This is an intermediate gear in a toy's reduction train: 3.2:1 in, and 3.2:1 out to the crank gear. It turns on a fixed 2 mm steel pin.

Positions along the pin, in mm, from the gearbox's mid-plane:
- Thrust bosses at −1.6 and 11.4.
- Driving pinion: 10 teeth, module 0.5, shift +0.35, 10.5 from the pin, from 2 to 6.1.
- On that pinion's axis, a wheel of 8.33 tip radius from −1 to 2.
- Driven crank gear: 32 teeth, module 0.8, shift −0.35, 16.8 from the pin, from 7.2 to 10.8. It moves back to 6.5 when the overload clutch slips.

The pressure angle is 20° throughout. The clutch limits the crank to 0.1 N m. Greased once, indoor use, 100,000 a year.

The centre distances fix both sets of teeth: a 32-tooth wheel of module 0.5 and a 10-tooth pinion of module 0.8. Their shifts are opposite to those of their mates. I mould both in one acetal piece, so no joint has to carry torque.

The wheel lies from 3 to 6 mm and the pinion from there to 10.7. That leaves 0.5 mm beside the crank gear when it moves back. At 0.1 N m the crank gear's teeth carry 0.1 / 0.0128 = 7.8 N over 3.5 mm of face. That is roughly 11 MPa at the pinion's roots.

A 3.7 mm neck reaches down past the neighbouring wheel to the far boss. The room there is 2.17 mm from the axis, so the neck clears by 0.3 mm. It also spreads the support over 12.6 mm, which limits the gear's tilt on its pin.

At the pinion's end a 3.3 mm collar stands 0.5 mm proud. It takes the thrust, and keeps the moulding gate's stub beside it clear of the gearbox.

The part in CadQuery (millimetres):

```python
"""Third gear."""

import math
import cadquery as cq

FINE = 0.6
LEAD = 0.3  # lead-in chamfer
PINION = 10
WHEEL = 32
SHIFT = 0.35
FAST = 0.5
SLOW = 0.8
PIN_D = 2
PIN_PLAY = 0.14
SECOND_Z = (-1, 6.6)
THIRD_Z = (3, 11.2)
GEAR_FACE = 3
GEAR_COLLAR = 0.5


def turning(profile):
    """A profile of radius and height, revolved about Z."""
    return cq.Workplane("XZ").polyline(profile).close().revolve(360, (0, 0, 0), (0, 1, 0))


def peg(d, z0, z1, draft):
    """A round post or hole, d across at z0, with draft toward z1."""
    far = d / 2 - abs(z1 - z0) * math.tan(math.radians(draft))
    return turning([(0, z0), (d / 2, z0), (far, z1), (0, z1)])


def bore(d, z0, z1):
    """A hole from its mouth z0, which has a lead-in, to z1."""
    way = math.copysign(LEAD, z1 - z0)
    return turning([(0, z0), (d / 2 + LEAD, z0), (d / 2, z0 + way), (d / 2, z1), (0, z1)])


def teeth(module, count, z0, z1, shift=0.0):
    """A spur gear of 20 degrees with a tooth on +X, thinned by a tenth of the module for backlash."""
    pitch, angle = module * count / 2, math.radians(20)
    base = pitch * math.cos(angle)
    root = pitch + module * (shift - 1.25)
    tip = pitch + module * (shift + (0.8 if shift > 0 else 1))
    middle = (base + tip) / 2

    def involute(a):
        return math.tan(a) - a

    def half(r):
        thickness = module * (math.pi / 2 + 2 * shift * math.tan(angle) - 0.1)
        return thickness / (2 * pitch) + involute(angle) - involute(math.acos(min(base / r, 1)))

    def spot(k, r, side):
        a = 2 * math.pi * k / count + side * half(r)
        return r * math.cos(a), r * math.sin(a)

    outline = cq.Workplane("XY", origin=(0, 0, z0)).moveTo(*spot(0, root, -1))
    for k in range(count):
        outline = (
            outline.lineTo(*spot(k, base, -1))
            .threePointArc(spot(k, middle, -1), spot(k, tip, -1))
            .lineTo(*spot(k, tip, 1))
            .threePointArc(spot(k, middle, 1), spot(k, base, 1))
            .lineTo(*spot(k, root, 1))
        )
        if k < count - 1:
            outline = outline.lineTo(*spot(k + 1, root, -1))
    return outline.close().extrude(z1 - z0)


neck = THIRD_Z[0] - SECOND_Z[0] + 0.4
low, high = THIRD_Z

gear = (
    teeth(FAST, WHEEL, low, low + GEAR_FACE, -SHIFT)
    .union(teeth(SLOW, PINION, low + GEAR_FACE, high - GEAR_COLLAR, SHIFT))
    .union(peg(3.7, low, low - neck, FINE))
    .union(peg(3.3, high - GEAR_COLLAR, high, 0))
    .cut(turning([(2.4, low), (6.1, low), (6, low + 1.4), (2.5, low + 1.4)]))
    .cut(peg(PIN_D + PIN_PLAY, high, low - neck, 0))
    .cut(peg(PIN_D + PIN_PLAY + 0.02, low + 1.4, low - neck, -FINE))
    .cut(bore(PIN_D + PIN_PLAY, low - neck, low))
)

result = gear
```
